- Grip of the lever that clamps a lamp's pivots by hand. Each lamp has two: 4,000 a year.
- It is fixed in a round hub, 14 mm across, that turns about the pivot's axis. The hub has a blind 8.0 mm socket that leans 20° outward from square to the axis. The socket's floor lies 2 mm beyond the axis.
- Hand force: 50 N at most, about 40 mm from the axis, half a turn each way.
- At the lower pivot the lamp's base lies 48 mm from the axis. The half turn may start at any angle, and the handle must not strike the base.
- It is touched daily and in full view, in dry rooms.

A small turned bar is enough for a 50 N pull. It is S355, tumbled, brazed into the hub and powder coated black.

The root is 7.9 mm across, which leaves 0.1 mm in the socket for the braze. It stays parallel for 11 mm, so that it just clears the hub's round wall before the taper starts. From there the handle swells to 11 mm at the end, which gives the fingers something to pull on. The end is rounded by 1.5 mm.

The 48 mm to the base sets the length. At 50 mm overall, leaning 20°, the outermost point swings at 46.6 mm and passes the base by 1.4 mm.

Bending at the hub's wall, 35 mm from the hand, is 50 × 35 / 48 mm³ = 36 MPa, so strength does not decide the size.

The part in FreeCAD (millimetres):

```python
"""Lever handle."""

import FreeCAD as App
import Part
from FreeCAD import Vector

EDGE = 0.3
HANDLE_L, HANDLE_ROOT, HANDLE_D, HANDLE_NECK, HANDLE_R = 50, 7.9, 11, 11, 1.5


def edges_at(shape, z):
    """The edges centred at height z."""
    return [e for e in shape.Edges if abs(e.CenterOfMass.z - z) < 1e-4]


neck = Part.makeCylinder(HANDLE_ROOT / 2, HANDLE_NECK)
grip = Part.makeCone(HANDLE_ROOT / 2, HANDLE_D / 2, HANDLE_L - HANDLE_NECK, Vector(0, 0, HANDLE_NECK))

handle = neck.fuse(grip)
handle = handle.makeFillet(HANDLE_R, edges_at(handle, HANDLE_L))
handle = handle.makeChamfer(EDGE, edges_at(handle, 0))

result = handle
Part.show(result)
```
